The vise of a band saw presses steel bar against a fixed jaw. This jaw slides on the bed and does the pressing.

Datum: clamping face, bed's top, bed's middle.

- Bed: flat, 140 mm wide, with a 22 mm slot along its middle.
- Nut: hangs in the slot and bears under the bed's deck from 35 to 87 mm behind the face. The jaw is fixed to it by an M10 screw from above at 48 mm, an 8 mm dowel at 63 and an M8 screw from below at 78.
- A lever with an M10 stud, 106 mm behind the face, locks the jaw to the bed.
- Load: 4 kN, up to 89 mm above the bed. The lead screw pushes 50 mm below it. The quick clamp's stroke is only 2.1 mm.
- Room: the leaning saw frame passes over the side away from the blade. It leaves 65 mm of height from 30 mm off the middle, and 40 mm from 56.
- Bars knock against it; coolant.
- 1,500 a year.

Work pushes high on the jaw and the screw pushes low, so the jaw tips back with 4 kN × 139 mm. Its foot therefore reaches 124 mm behind the face. From there to the nut's front edge is 89 mm, which keeps the force that lifts the nut against the deck to 6.2 kN.

Face, foot and ribs make one sand casting. Ductile iron stands the knocks of heavy bar better than grey iron. Sole and face are milled.

The upright is 13 mm thick at the bed, 12.7 mm where it leaves the foot and 11.3 mm at 89 mm height. Loaded on half its width, such a plate alone would bend by about 0.32 mm at that height, 15% of the clamp's stroke. Two ribs behind it stiffen it, the taller one on the blade's side.

There the face is 105 mm high. Away from the blade it steps down to 60 and 35 mm, to pass under the frame.

The pads for screw and lever are 17 mm high and faced in one pass. The M8 hole ends 2.5 mm below the top, so no coolant gets in from above. The screw enters it by 10.5 mm, so it is tapped 11 mm deep and the rest is left for the tap's lead. It is finished with a flat-ended drill, as the point of a common one would leave only 0.5 mm of iron.

The model, in FreeCAD:

```python
"""Moving jaw."""

import math
import FreeCAD as App
import Part
from FreeCAD import Vector

X, Y, Z = Vector(1, 0, 0), Vector(0, 1, 0), Vector(0, 0, 1)
STOCK = 2.5
HEAVY_STOCK = 3.5


def lean(height, angle):
    """How far a drafted wall leans over that height."""
    return height * math.tan(math.radians(angle))


def about(size, middle=0):
    return middle - size / 2, middle + size / 2


CLEAR = {3: 3.4, 4: 4.5, 5: 5.5, 6: 6.6, 8: 9, 10: 11, 12: 12.5, 16: 16.5}
TIGHT = 0.012
JAW_T = 13
JAW_H = 105
JAW_FOOT_T = 15
JAW_LEVER_Z = 17
JAW_SCREW_X = 48
JAW_LEVER_X = 106
JAW_PAD_W = 22
NUT_DOWEL_X, NUT_DOWEL_D, NUT_DOWEL_L, NUT_SCREW, NUT_SCREW_TAP = 63, 8, 20, (78, 0, -29.5), 14.5  # a dowel takes the nut's push, and a second screw, from below, its moment
JAW_FACE = [(61, JAW_H, 4), (-12, JAW_H, 4), (-14, 60, 16), (-51, 60, 3), (-52.5, 35, 3), (-64.5, 35, 3)]  # y, z: stepped, to pass under the leaning bow
JAW_SOLE_Y, JAW_FOOT = (-66, 63), [(2, 59, 3), (20, 59, 6), (124, 19, 8)]  # half of the foot: x, y
JAW_RIBS, JAW_RIB_T = [(-35, 55, 47), (35, 78, 54)], (10, 7)  # y, top, toe; thickness at foot and top


def outline(corners, inset=0):
    """A wire through corners (x, y), or (x, y, radius) where they are rounded; inset moves a fully rounded one inward."""
    points = [Vector(corner[0], corner[1], 0) for corner in corners]
    bends = []
    for i, corner in enumerate(corners):
        point = points[i]
        if len(corner) < 3:
            bends.append((point, None, point))
            continue
        radius = corner[2]
        before = (points[i - 1] - point).normalize()
        after = (points[(i + 1) % len(points)] - point).normalize()
        half = before.getAngle(after) / 2
        center = point + (before + after).normalize() * (radius / math.sin(half))
        reach = radius / math.tan(half)
        middle = center + (point - center).normalize() * radius
        bends.append([center + (p - center) * (1 - inset / radius)
                      for p in (point + before * reach, middle, point + after * reach)])
    edges = []
    for (start, middle, end), following in zip(bends, bends[1:] + bends[:1]):
        if middle is not None:
            edges.append(Part.Arc(start, middle, end).toShape())
        edges.append(Part.LineSegment(end, following[0]).toShape())
    return Part.Wire(edges)


def symmetric(half):
    """The corners of an outline, from those on one side of its x axis."""
    return [(x, -y, *radius) for x, y, *radius in half] + half[::-1]


def slot(start, end, width):
    """A slot along x, between the centres of its ends."""
    r = width / 2
    return Part.Wire([
        Part.LineSegment(Vector(start, -r, 0), Vector(end, -r, 0)).toShape(),
        Part.Arc(Vector(end, -r, 0), Vector(end + r, 0, 0), Vector(end, r, 0)).toShape(),
        Part.LineSegment(Vector(end, r, 0), Vector(start, r, 0)).toShape(),
        Part.Arc(Vector(start, r, 0), Vector(start - r, 0, 0), Vector(start, -r, 0)).toShape(),
    ])


def prism(axis, corners, span):
    """Extrudes a list of corners over span; its two coordinates are the other axes in their order."""
    way, turn = {
        "X": (X, App.Rotation(Vector(1, 1, 1), 120)),
        "Y": (Y, App.Rotation(X, 90)),
    }[axis]
    face = Part.Face(outline(corners))
    face.Placement = App.Placement(way * span[0], turn)
    return face.extrude(way * (span[1] - span[0]))


def drafted(foot, top, span):
    """A cast prism that narrows from its foot to its top, over that span of z."""
    return Part.makeLoft([foot.translated(Z * span[0]), top.translated(Z * span[1])], True, True)


def hollows(part):
    """Those of the edges that are sharp inside corners: material fills well over half of the space around them."""
    def hollow(edge):
        middle = (edge.FirstParameter + edge.LastParameter) / 2
        point, way = edge.valueAt(middle), edge.tangentAt(middle)
        arm = way.cross(X if abs(way.x) < 0.9 else Y).normalize() * 0.05
        ring = [point + App.Rotation(way, angle).multVec(arm) for angle in range(5, 365, 10)]
        return sum(part.isInside(p, 1e-6, False) for p in ring) > 20

    return [edge for edge in part.Edges if hollow(edge)]


def hole(diameter, x, depth):
    return Part.makeCylinder(diameter / 2, depth, Vector(x, 0, 0))


def moving_jaw_casting():
    sole = -HEAVY_STOCK
    plate = prism("X", [(y, sole) for y in JAW_SOLE_Y] + JAW_FACE, (-10, 20))
    plate = plate.common(prism("Y", [(sole, sole), (JAW_T, sole), (JAW_T - 2, JAW_H), (sole + 2, JAW_H)], about(200)))
    front = max(plate.Faces, key=lambda face: face.CenterOfMass.x)
    plate = plate.makeFillet(2, [e for e in front.Edges if e.CenterOfMass.z > 0])

    corners = symmetric(JAW_FOOT)
    foot = drafted(outline(corners), outline(corners, lean(JAW_FOOT_T - sole, 2)), (sole, JAW_FOOT_T))
    foot = foot.makeFillet(2, [e for e in foot.Edges if e.CenterOfMass.z > JAW_FOOT_T - 0.01])

    ribs = []
    for y, top, toe in JAW_RIBS:
        rib = prism("Y", [(5, 5), (toe + 7, 5), (JAW_T + 3, top, 4), (5, top)], about(12, y))
        rib = rib.common(prism("X", [(side, 5) for side in about(JAW_RIB_T[0], y)] + [(side, top) for side in about(JAW_RIB_T[1], y)[::-1]], (0, 70)))
        ribs.append(rib.makeFillet(2, [e for e in rib.Edges if e.CenterOfMass.z > 6 and e.CenterOfMass.x > 6 and abs(e.CenterOfMass.y - y) > 1]))

    pad_top = JAW_LEVER_Z + STOCK
    height = 4 + STOCK
    boss = Part.makeCone(JAW_PAD_W / 2 + lean(height, 10), JAW_PAD_W / 2, height, Vector(JAW_SCREW_X, 0, pad_top - height))
    width = JAW_PAD_W + 1.5
    pad = drafted(
        slot(NUT_SCREW[0], JAW_LEVER_X, width),
        slot(NUT_SCREW[0], JAW_LEVER_X, width - 2 * lean(pad_top - JAW_FOOT_T, 10)),
        (JAW_FOOT_T, pad_top),
    )  # long pad under the lever

    jaw = plate.multiFuse([foot, *ribs, boss, pad]).removeSplitter().Solids[0]
    return jaw.makeFillet(2, hollows(jaw))


jaw = moving_jaw_casting()
jaw = jaw.common(Part.makeBox(130, 140, JAW_H, Vector(0, -70, 0)))
milled = Part.Face(slot(JAW_SCREW_X, JAW_LEVER_X, JAW_PAD_W + 3)).extrude(Z * STOCK)
jaw = jaw.cut(milled.translated(Z * JAW_LEVER_Z))
jaw = jaw.cut(hole(NUT_DOWEL_D + TIGHT, NUT_DOWEL_X, NUT_DOWEL_L / 2 + 1 if False else NUT_DOWEL_L / 2 + 1))
jaw = jaw.cut(hole(8, NUT_SCREW[0], NUT_SCREW_TAP))
for x in (JAW_SCREW_X, JAW_LEVER_X):
    jaw = jaw.cut(hole(CLEAR[10], x, JAW_LEVER_Z))

result = jaw.removeSplitter()
Part.show(result)
```
